Each sowing row hangs on swinging links. This pin is the pivot at the front end of a link, and on some links also anchors a spring.

- The link's two legs are 91 mm apart over their outer faces, with plain bushes of 10 mm bore. The fixed cheeks between them are 80 mm apart over their outer faces and have 10.2 mm holes.
- The pin goes in from one side and is kept by a standard E-clip for an 8 mm groove, 1 mm thick.
- A spring hook of 3 mm wire pulls square to the pin with 500 N, centred 14.5 mm outside the leg on the entry side.
- Link load: about 800 N.
- Crop leaves pass alongside: stay within 25 mm of the leg on the spring side and 10 mm on the other.
- Wet soil and dust; the links rock slowly.
- 480 a year.

Head, pivot and spring anchor can be one turned piece, which saves a separate hook bracket. I choose C45 bar, zinc plated against wet soil.

The shank is 9.95 mm, a running fit in the bushes. The clip's groove starts 91.8 mm from the head, so 0.8 mm of end play keeps the link free. A 3 mm tip beyond the groove backs up the clip.

The 14 mm head stops the pin at the leg. Beyond it an 11.5 mm neck has a groove 4 mm wide and 8 mm in diameter, centred 14.5 mm out, which keeps the 3 mm hook in place. The fixed cheek holds the pin 5.5 mm inside the leg's outer face, and the spring bends the shank there: 500 N × 20 mm / 97 mm³ = 103 MPa. Half the link load adds at most 400 N × 5.5 mm / 97 mm³ = 23 MPa. The sum, 126 MPa, is well below the 300 MPa or more at which C45 yields. The head ends 19.5 mm from the leg and the tip about 5 mm from the other, clear of the leaves.

CAD program (build123d, mm):

```python
"""Head pin."""

from build123d import *

CLIP_PLAY = 0.8
E_CLIP_D = 8
E_GROOVE_W = 1.05
LINK_HALF = 45.5
ROW_PIN_D = 10
SPRING_Y = 60
SPOOL_D = 8


def outline(points):
    """A polygon; a third number rounds that corner."""
    with BuildSketch() as sketch:
        Polygon(*[p[:2] for p in points], align=None)
        for p in points:
            if len(p) > 2:
                fillet(sketch.vertices().sort_by_distance((*p[:2], 0))[0], p[2])
    face = sketch.face()
    return face if face.normal_at().Z > 0 else -face


def chamfered(profile):
    """A turned profile as radius, z, with its chamfers written out."""
    points, out = [Vector(p[0] / 2, p[1]) for p in profile], []
    for k, p in enumerate(points):
        near = (points[k - 1], points[(k + 1) % len(points)])
        out += [p + (q - p).normalized() * profile[k][2] for q in near] if len(profile[k]) > 2 else [p]
    return [(p.X, p.Y) for p in out]


def turned(profile):
    return Plane.XZ * outline(chamfered(profile))


def pin_profile(d, grip, head, groove, width, tip):
    """A headed pin that hangs from z = 0, with the groove for its clip."""
    end = -grip - CLIP_PLAY
    return [(0, end - width - tip), (d, end - width - tip, 0.8), (d, end - width), (groove, end - width), (groove, end), (d, end), (d, 0), *head, (0, head[-1][1])]


def spool(top):
    """A pin's head with a groove for a spring's hook."""
    return [(14, 0), (14, 3), (11.5, 3), (11.5, top - 2), (SPOOL_D, top - 2), (SPOOL_D, top + 2), (11.5, top + 2), (11.5, top + 5, 0.8)]


HEAD_PIN = pin_profile(ROW_PIN_D - 0.05, 2 * LINK_HALF, spool(SPRING_Y - LINK_HALF), E_CLIP_D, E_GROOVE_W, 3)

with BuildPart() as p:
    revolve(turned(HEAD_PIN))

result = p.part
```
